- Job: takes the ram's blow on a turret punch, passes it to the punch's stem, and holds the upper end of the stripping spring.
- Datum: the struck face.
- Ram: flat, strikes with 170 kN, several hundred times a minute.
- Stem: external thread M26 × 1.5, 35 mm long. Its end lies 0.5 mm below the datum when new and up to 2.5 mm below it as the punch is ground shorter.
- Spring: 56.5 mm outside, 35.5 mm inside, seated 19 mm below the datum. It pushes with 2.2 to 6.1 kN, 9.1 kN if closed, and must stay centred.
- Lock: an M8 × 12 set screw with a 3.8 mm brass tip, acting on the stem's thread.
- The user resets it by hand and spanner.
- Room: 59.5 mm across.
- Oily surroundings. 3,000 a year.

The blow must reach the thread without bending the head's rim. The struck face is therefore only 40 mm across, and a cone falls away from it to the 58 mm band. The ring that is struck sees 170,000 / 684 = 250 MPa, well within 42CrMo4 at 45 HRC.

Within the 19 mm above the spring's seat, only 14.8 mm of thread would engage once the punch is fully ground down, at 290 MPa in shear. A boss carries the thread 12 mm further, inside the coil, which brings this down to 162 MPa. At 34.5 mm across, the boss also centres the spring, with 1 mm of play.

The head is turned from a sawn slug. A diamond knurl gives grip for running it down by hand, and two flats 55 mm apart take a standard spanner for the last turns against the spring. The M8 hole enters through one flat, 11 mm below the struck face, so the drill starts square. The screw ends up 2.5 mm below the flat. The main thread is cut last, after the cross hole, which leaves no burr in it.

CAD program (CadQuery, mm):

```python
"""Punch head, drawn upside down: z = 0 is the struck face, and z grows towards the spring.
The flats face +x and -x; the set screw goes in from +x."""

import cadquery as cq

EDGE = 0.5  # broken edges
STEM_D = 26
SPRING_D = 56.5
SPRING_WIRE = 10.5
BOSS_D = SPRING_D - 2 * SPRING_WIRE - 1  # centres the spring's upper end
BOSS_CHAMFER = 1
HEAD_D, HEAD_H = 59, 19
HEAD_BOSS = 12
STRIKE_D, CONE_H = 40, 4.5
BAND_D = 58  # plain bands on both sides of the knurl
KNURL_FROM, KNURL_TO = 7, 15.5
KNURL_TEETH, KNURL_DEPTH, KNURL_ANGLE = 120, 0.4, 30  # diamond knurl; its grooves are drawn straight
FLATS = 55  # across two flats for an ISO 272 spanner
SCREW_D = 8
SCREW_AT = 11

bore, band, top = STEM_D / 2, BAND_D / 2, HEAD_H + HEAD_BOSS
head = (
    cq.Workplane("XZ")
    .polyline([
        (bore + EDGE, 0), (STRIKE_D / 2, 0), (band, CONE_H), (band, KNURL_FROM - EDGE), (HEAD_D / 2, KNURL_FROM),
        (HEAD_D / 2, KNURL_TO), (band, KNURL_TO + EDGE), (band, HEAD_H - EDGE), (band - EDGE, HEAD_H),
        (BOSS_D / 2, HEAD_H), (BOSS_D / 2, top - BOSS_CHAMFER), (BOSS_D / 2 - BOSS_CHAMFER, top),
        (bore + EDGE, top), (bore, top - EDGE), (bore, EDGE),
    ])
    .close()
    .revolve(360, (0, 0, 0), (0, 1, 0))
    .intersect(cq.Workplane("XY").box(FLATS, 2 * HEAD_D, top, centered=(True, True, False)))
)

for hand in (1, -1):
    groove = (
        cq.Workplane("XY")
        .box(1, 1, HEAD_H, centered=(False, False, True))
        .rotate((0, 0, 0), (0, 0, 1), -45)
        .rotate((0, 0, 0), (1, 0, 0), hand * KNURL_ANGLE)
        .val()
    )
    grooves = (
        cq.Workplane("XY", origin=(0, 0, (KNURL_FROM + KNURL_TO) / 2))
        .polarArray(HEAD_D / 2 - KNURL_DEPTH, 0, 360, KNURL_TEETH)
        .eachpoint(lambda loc: groove.moved(loc))
    )
    head = head.cut(grooves)

screw_hole = cq.Workplane("YZ", origin=(FLATS / 2, 0, SCREW_AT)).circle(SCREW_D / 2).extrude(-FLATS / 2)

result = head.cut(screw_hole)
```
